Competition rules ask for padded bumpers round a robot. This part is one length of padding along a side, under a cloth cover.

- The rules fix the section: two round lengths, 63.5 mm in diameter, stacked against a plywood board 127 mm high.
- From the middle of the side, the padding of the front and rear runs crosses at right angles. The axes meet 406.75 mm either way.
- Corners must be padded without a gap, as that is where robots meet.
- A wall stops the 64 kg robot from 1.77 m/s: 100 J, shared by the two lengths.
- The cloth is stapled to the board and holds the padding in place.
- Damaged pieces are replaced between matches.

There are two lengths on each of two sides, so four a year.

Bought foam tube already has the prescribed diameter, so the only work is cutting. The tube is 63.5 mm with a 19 mm bore, and a new length can be cut within minutes at an event.

Both ends are mitred at 45 degrees. A square end would leave a notch at the outside of each corner or need a separate filler. Mitred, the side and end lengths meet face to face and the corner is solid. The length is 813.5 mm along the axis, which puts each mitre where the axes cross.

If the foam gives 30 mm, 100 J means a mean force of 3.3 kN, or 1.7 kN on each length. Spread over the whole side that is a light pressure. A blow on a short stretch will press the foam flat and reach the board, which is accepted.

Nothing is glued or drilled, since the cloth holds it.

CAD program (CadQuery, mm):

```python
"""Side foam."""

import cadquery as cq

HALF_LENGTH = 352
BOARD = 18
NOODLE = 63.5
NOODLE_BORE = 19
BUMPER_GAP = 5
BUMPER_X = HALF_LENGTH + BUMPER_GAP
NOODLE_Y = BOARD + NOODLE / 2

start = -BUMPER_X - 2 * NOODLE
mitre_x = BUMPER_X + NOODLE_Y

# A mitre at 45 degrees at each end of the run
mitres = (
    cq.Workplane("XY", origin=(0, 0, -NOODLE))
    .polyline([
        (-mitre_x + NOODLE, -NOODLE),
        (mitre_x - NOODLE, -NOODLE),
        (mitre_x + NOODLE, NOODLE),
        (-mitre_x - NOODLE, NOODLE),
    ])
    .close()
    .extrude(2 * NOODLE)
)

foam = (
    cq.Workplane("YZ", origin=(start, 0, 0))
    .circle(NOODLE / 2)
    .circle(NOODLE_BORE / 2)
    .extrude(-2 * start)
    .intersect(mitres)
)

result = foam
```
